The door of a benchtop vacuum chamber is opened by a square bar held off its front face. This part is the post under the bar; each door has two, 96 mm apart.

- **Door:** flat front face, 10 mm thick, with a 4.5 mm hole at each post. The hole is counterbored 6 mm deep from behind, and its axis lies 10.5 mm from the door's edge.
- **Bar:** 8 mm square and 134 mm long, with an M4 thread 5.1 mm deep facing each hole.
- **Fingers:** at least 16 mm clear between door and bar.
- **Load:** a pull of 100 N at the bar's end puts 120 N on the nearer post, in any direction, at the bar's mid-height.
- **Surroundings:** in sight, touched daily, wiped with alcohol.
- **Quantity:** 240 a year.

The post has to hold the bar clear of the door and take a sideways pull without rocking. It is round, so it is turned from 6061-T6 bar and anodised against hands and alcohol.

- **Length 17:** this gives the fingers their room. With the 4 of door left under the counterbore, an M4 × 25 screw reaches 4 into the bar's thread.
- **Bore 4.5:** the screw passes right through, so one screw clamps door, post and bar and no head shows in front.
- **Foot 14:** a side pull of 120 N acts 21 above the door. The foot's edge lies 7 from the axis, so 120 × 21 / 7 = 360 N of clamping keeps it seated. A straight post of 7.5 would need 670 N.
- **Neck 7.5:** it stays 0.25 inside the bar's sides. At its lower end, 12 below the load, the bending stress is 120 × 12 / 36 = 40 MPa, which is low for this alloy.

CAD program (build123d, mm):

```python
"""Handle post."""

from build123d import *

CLEAR = {3: 3.4, 4: 4.5, 5: 5.5, 6: 6.6}
HANDLE_BAR = 8
HANDLE_POST = 17
HANDLE_FOOT = 14


def section(points, plane=Plane.XZ):
    with BuildSketch(plane) as sketch:
        with BuildLine():
            Polyline(*points, close=True)
        make_face()
    return sketch.sketch


bore, foot = CLEAR[4] / 2, HANDLE_FOOT / 2
with BuildPart() as post:
    revolve(section([(bore, 0), (foot, 0), (foot, 1), (HANDLE_BAR / 2 - 0.25, 9), (HANDLE_BAR / 2 - 0.25, HANDLE_POST), (bore, HANDLE_POST)]), Axis.Z)

result = post.part
```
